- The base of a scrubbing robot's floating brush deck; the deck's own weight presses the brushes down.
- Datum: midway between the brush axes, which stand at x ±180. Forward is −y.
- Two 7 kg gearmotors stand on top, each with a 50 mm pilot and four M8 screws on a 90 mm circle. Peak torque is 30 Nm each.
- Under it, a 4.8 mm steel rim is welded on: inside radius 184 round each brush axis, joined by straights. A rubber skirt hangs outside the rim.
- Two link lugs, each 90 mm long, are welded on top at x ±250, y −44. They lift the whole 35 kg deck.
- Water nozzles, M12 × 1, at x ±100, y 0.
- Corner rollers, 78 mm across on M8 axles, at x ±402, y −190. They must touch a wall before the deck does.
- Constant water and detergent. 300 a year.

Motors, lugs, rim, nozzles and rollers all fix to one flat level, so this is a single laser-cut sheet: 4.76 mm S235, powder coated with its weldment. Weight is welcome here, because it loads the brushes.

The outline follows the rim as a long slot of 194 mm end radius. That is 5 mm past the rim's outside, which gives the weld a ledge and covers the top of the skirt.

Two tapered ears run forward to the rollers. They narrow to a 22 mm radius at the axle, 17 mm inside the roller's tread, so the roller meets the wall and not the steel.

The motors locate in 50.3 mm bores. At 30 Nm each of the four screws carries 30 / (4 × 0.045) = 167 N, so plain 9 mm clearance holes do.

Nozzles and roller axles screw into tapped holes. The sheet gives an M8 under four turns, so each thread is backed by a nut.

The model, in FreeCAD:

```python
"""Deck plate. Its origin lies midway between the brushes."""

import math
import FreeCAD as App
import Part
from FreeCAD import Vector

SIDES = (1, -1)
UP = Vector(0, 0, 1)
DECK_ROLLER = (402, -640)
MEDIUM = 4.76
CLEAR = {3: 3.4, 4: 4.5, 5: 5.5, 6: 6.6, 8: 9, 10: 11}
BRUSH_X = 180
BRUSH_Y = -450
DECK_R = 194
GEARMOTOR_PCD = 90
NOZZLE_R = 80


def cos(degrees):
    return math.cos(math.radians(degrees))


def sin(degrees):
    return math.sin(math.radians(degrees))


def circle_of(pcd, count, start=0.0):
    return [(pcd / 2 * cos(start + 360 * k / count), pcd / 2 * sin(start + 360 * k / count)) for k in range(count)]


def link_face(a, ra, b, rb):
    """Two circles and their tangents."""
    a, b = Vector(a[0], a[1], 0), Vector(b[0], b[1], 0)
    way, lean = math.degrees(math.atan2((b - a).y, (b - a).x)), math.degrees(math.acos((ra - rb) / (b - a).Length))
    def on(centre, r, angle):
        return centre + Vector(cos(way + angle), sin(way + angle), 0) * r
    return Part.Face(Part.Wire([
        Part.Arc(*(on(b, rb, t) for t in (-lean, 0, lean))).toShape(),
        Part.LineSegment(on(b, rb, lean), on(a, ra, lean)).toShape(),
        Part.Arc(*(on(a, ra, t) for t in (lean, 180, -lean))).toShape(),
        Part.LineSegment(on(a, ra, -lean), on(b, rb, -lean)).toShape(),
    ]))


def hole(x, y, r):
    return Part.makeCylinder(r, MEDIUM + 2, Vector(x, y, -1))


GEARMOTOR_SCREWS = circle_of(GEARMOTOR_PCD, 4, 45)

plate = link_face((-BRUSH_X, 0), DECK_R, (BRUSH_X, 0), DECK_R).extrude(UP * MEDIUM)
links = []
for s in SIDES:
    roller = (s * DECK_ROLLER[0], DECK_ROLLER[1] - BRUSH_Y)
    links.append(link_face((s * (BRUSH_X + 95), -80), 55, roller, 22).extrude(UP * MEDIUM))
plate = plate.multiFuse(links).removeSplitter()

holes = []
for s in SIDES:
    holes.append(hole(s * DECK_ROLLER[0], DECK_ROLLER[1] - BRUSH_Y, 4))
    holes.append(hole(s * (BRUSH_X - NOZZLE_R), 0, 6))  # M12 x 1, for the nozzle
    holes.append(hole(s * BRUSH_X, 0, 25.15))
    for x, y in GEARMOTOR_SCREWS:
        holes.append(hole(s * BRUSH_X + x, y, CLEAR[8] / 2))

result = plate.cut(holes)
Part.show(result)
```
